This part joins a robot's upper arm to the tail of the servo that lifts it. With z up from the servo's axis, which runs along x, the case is 36 mm wide in y and ends at z = −39. Its mounting faces lie at x = ±14.5, with M2.5 nuts behind them at y = ±15, z = −30. Between the nuts a raised cover, 24 mm wide, stands 3.5 mm proud of each face and runs down to z = −33. The upper arm offers a flat face at z = −44.5 with four 2.7 mm holes at x and y = ±6.5. A fall on the bent forearm twists the joint with 13.6 N m about z. Ten a year are needed.

The servo can be held on both mounting faces, so a shallow U that grips its tail shares the twist between four screws. They stand about 21 mm from the arm's axis, and each takes roughly 160 N. I fold the U from 2 mm 5052-H32, 29 mm wide inside, to fit the faces.

The raised covers are in the way, so each flange has a notch 24.6 mm wide, open at the top and 7 mm deep. An ear remains on each side for its screw. Below the notch the flange is whole and carries the load into the floor.

The floor lies on the upper arm's face, from z = −44.5 to −42.5. Button heads 1.4 mm high fit under the servo's tail with 2.1 mm to spare. These four screws stand 9.2 mm from the axis, so the twist puts 13.6 / (4 × 0.0092) = 370 N on each, about 110 MPa in an M2.5 thread.

At 37 mm, the cap is just wider than the case.

The model, in FreeCAD:

```python
"""Shoulder cap. Grips the tail of the shoulder roll servo."""

import FreeCAD as App
import Part
from FreeCAD import Vector

SHEET, BEND_R = 2, 2
FOLD = SHEET + BEND_R  # from the outside of a fold to where the sheet is flat again
CLEAR = {2: 2.2, 2.5: 2.7, 3: 3.2, 4: 4.3}


class Servo:
    """A bus servo: the horn faces +Z, the tail points to -Y, and Z = 0 is the middle of the case."""

    def __init__(self, width, flange, cover_w, cover_end, rail, rows, disc):
        self.width = width
        self.flange = flange  # Z of the mounting faces
        self.cover_w = cover_w
        self.cover_end = cover_end
        self.rail = rail  # X of the side holes
        self.rows = rows  # their Y
        self.disc = disc

    def side_holes(self, *rows):
        return [(side * self.rail, self.rows[k]) for k in rows for side in (1, -1)]


ARM = Servo(width=36, flange=14.5, cover_w=24, cover_end=33, rail=15, rows=(4, -13, -30), disc=22)
CAP_Z, CAP_TOP = -44.5, -26.5  # the shoulder cap meets the upper arm at CAP_Z
CAP_SCREWS = [(x, y) for x in (6.5, -6.5) for y in (6.5, -6.5)]


def trough(half_x, half_y, bottom, top, radius):
    """Block with its two lower edges along Y rounded."""
    block = Part.makeBox(2 * half_x, 2 * half_y, top - bottom, Vector(-half_x, -half_y, bottom))
    edges = [e for e in block.Edges
             if abs(e.CenterOfMass.z - bottom) < 0.01 and abs(e.CenterOfMass.x) > half_x - 0.01]
    return block.makeFillet(radius, edges)


def servo_window(servo, *rows):
    """The opening for a servo's raised cover, and the holes of its flange."""
    top = servo.disc / 2 + 1.5
    reach = servo.flange + SHEET + 1
    width = servo.cover_w + 0.6
    low = -servo.cover_end - 0.5
    window = Part.makeBox(2 * reach, width, top - low, Vector(-reach, -width / 2, low))
    window = window.makeFillet(2, [e for e in window.Edges if e.BoundBox.XLength > 1])
    holes = [Part.makeCylinder(CLEAR[2.5] / 2, 2 * reach, Vector(-reach, y, z), Vector(1, 0, 0))
             for y, z in servo.side_holes(*rows)]
    return [window] + holes


half = ARM.flange + SHEET
half_y = ARM.width / 2 + 0.5

piece = trough(half, half_y, CAP_Z, CAP_TOP, FOLD)
piece = piece.cut(trough(half - SHEET, half_y + 1, CAP_Z + SHEET, CAP_TOP + 1, BEND_R))

# Upper corners of the two walls
corners = [e for e in piece.Edges
           if abs(e.CenterOfMass.z - CAP_TOP) < 0.01 and abs(e.CenterOfMass.y) > half_y - 0.01]
piece = piece.makeFillet(2, corners)

screws = [Part.makeCylinder(CLEAR[2.5] / 2, SHEET + 2, Vector(x, y, CAP_Z - 1)) for x, y in CAP_SCREWS]
for tool in servo_window(ARM, 2) + screws:
    piece = piece.cut(tool)

result = piece.removeSplitter()
Part.show(result)
```
